A glue valve shuts when a 4 mm stainless needle, pressed by a 68 N spring, closes on this part; it also carries the dispensing tip, and users replace it when worn. The needle's point is a cone of 60 degrees, from 1 to 3.4 mm in diameter. Take the lower end of the stainless seat body as datum; with the valve shut, the needle's 1 mm end stands 11.1 mm above it. Its bore is 12 mm and 15.7 mm deep, and opens at the top into an 8 mm glue passage. A nut clamps the part from below: it has room for a flange 4 mm thick and up to 22.9 mm across, the core of the M24x1 thread through which the flange goes in, and a 12.5 mm hole that ends 7 mm under the datum. The tip's adapter has an M5 stud 7.5 mm long. Glue is at 2 bar, and an O-ring of 9.3 x 1.5 mm is to seal the bore. We fit 40 a year.

The needle should bed into its seat, so the seat must be the softer partner. I turn it from acetal. On the cone between 2 and 3.4 mm, 68 N gives about 11 MPa (68 / 5.9 mm²), which acetal bears.

The seat is a 60 degree cone that narrows from 6 mm to a 2 mm bore. Cone, bore and the 11.95 mm spigot are cut in one chucking, so the needle meets the cone centrally. The spigot stops 0.2 mm short of the bore's end, so the flange seats first.

A groove 2 mm wide and 9.6 mm in diameter holds the O-ring. The flange, 20 x 4 mm, takes the nut's clamping and the needle's push. Below it the part runs 3 mm on through the nut, flush with its face, where the adapter's seal bears. The M5 thread is 9 mm deep and is tapped from that end.

The model, in build123d:

```python
"""Seat insert. Z points up; the datum, the lower end of the seat body, is at z = -137."""

import math
from collections import namedtuple
from functools import cache
from build123d import *

PZ = (0, 0, 1)
PITCH = {3: 0.5, 4: 0.7, 5: 0.8, 6: 1.0, 8: 1.25}  # ISO 261, coarse
CORE = {3: 2.5, 4: 3.3, 5: 4.2, 6: 5.0, 8: 6.8}
POINT = 0.3  # length of a drill's point, in diameters
NEEDLE_ANGLE = 30
SEAT_BORE = 2
SEAT_Z = -125
SEAT_END = -137
INSERT_D, INSERT_MOUTH, INSERT_FLANGE_D, INSERT_FLANGE_T, INSERT_GROOVE_D, INSERT_GROOVE_Z = 12, 6, 20, 4, 9.6, -128
NOZZLE_NUT_BOTTOM = -144
ADAPTER_STUD = 7.5
Bore = namedtuple("Bore", "kind at into d depth through pitch")
HOLE_TABLE = []  # every hole of the pieces built so far, as a drawing lists them


def seat(point, into):
    """The place of a hole or screw that starts at point and runs along into."""
    return Location(Plane(origin=point, z_dir=-Vector(into)))


def outline(plane, points, windows=()):
    """A sketch through points (u, v), or (u, v, corner radius)."""
    with BuildSketch(plane) as sketch:
        for loop, mode in [(points, Mode.ADD), *((window, Mode.SUBTRACT) for window in windows)]:
            flat = [p[:2] for p in loop]
            area = sum(a[0] * b[1] - a[1] * b[0] for a, b in zip(flat, flat[1:] + flat[:1]))
            Polygon(*(flat if area > 0 else flat[::-1]), align=None, mode=mode)
            for u, v, radius in (p for p in loop if len(p) == 3):
                fillet(sketch.vertices().sort_by_distance((u, v, 0))[0], radius)
    return sketch.sketch


def revolve_z(profile, mode=Mode.ADD):
    """Revolves a half section of (diameter, z) about Z."""
    revolve(outline(Plane.XZ, [(d / 2, z) for d, z in profile]), Axis.Z, mode=mode)


def sink(kind, points, into, d, depth, steps, through=False, pitch=0):
    """Cuts a hole of (diameter, depth) steps at each point, and lists it."""
    with BuildPart() as cutter:
        revolve_z([(0, 0), *((diameter, -down) for diameter, down in steps), *([(0, -steps[-1][1])] if steps[-1][0] else [])])
    with Locations(*[seat(point, into) for point in points]):
        add(cutter.part, mode=Mode.SUBTRACT)
    HOLE_TABLE.extend(Bore(kind, tuple(point), tuple(into), d, depth, through, pitch) for point in points)


def tap_drill(size, pitch):
    return CORE[size] if PITCH.get(size) == pitch else size - pitch


def tapped(points, into, size, depth, through=False, pitch=None):
    pitch = pitch or PITCH[size]
    core, floor = tap_drill(size, pitch), depth + 2 * pitch
    sink("tap", points, into, size, depth, [(size, 0), (size, depth), *([] if through else [(core, depth), (core, floor), (0, floor + POINT * core)])], through, pitch)


def needle_z(diameter):
    """Where the needle's cone has this diameter when it is shut."""
    return SEAT_Z + (diameter - SEAT_BORE) / 2 / math.tan(math.radians(NEEDLE_ANGLE))


INSERT_TOP = needle_z(INSERT_MOUTH)
NOZZLE_NUT_FLOOR = SEAT_END - INSERT_FLANGE_T
INSERT_PROFILE = [(INSERT_MOUTH, INSERT_TOP), (INSERT_D - 1.05, INSERT_TOP), (INSERT_D - 0.05, INSERT_TOP - 0.5), (INSERT_D - 0.05, INSERT_GROOVE_Z + 1), (INSERT_GROOVE_D, INSERT_GROOVE_Z + 1),
                  (INSERT_GROOVE_D, INSERT_GROOVE_Z - 1), (INSERT_D - 0.05, INSERT_GROOVE_Z - 1), (INSERT_D - 0.05, SEAT_END), (INSERT_FLANGE_D, SEAT_END), (INSERT_FLANGE_D, NOZZLE_NUT_FLOOR),
                  (INSERT_D, NOZZLE_NUT_FLOOR), (INSERT_D, NOZZLE_NUT_BOTTOM + 0.5), (INSERT_D - 1, NOZZLE_NUT_BOTTOM), (SEAT_BORE, NOZZLE_NUT_BOTTOM), (SEAT_BORE, SEAT_Z)]


@cache
def make_seat_insert():
    """The wearing part of the valve: the needle beds into its cone. It carries the Luer adapter."""
    with BuildPart() as insert:
        revolve_z(INSERT_PROFILE)
        tapped([(0, 0, NOZZLE_NUT_BOTTOM)], PZ, 5, ADAPTER_STUD + 1.5)
    return insert.part


result = make_seat_insert()
```
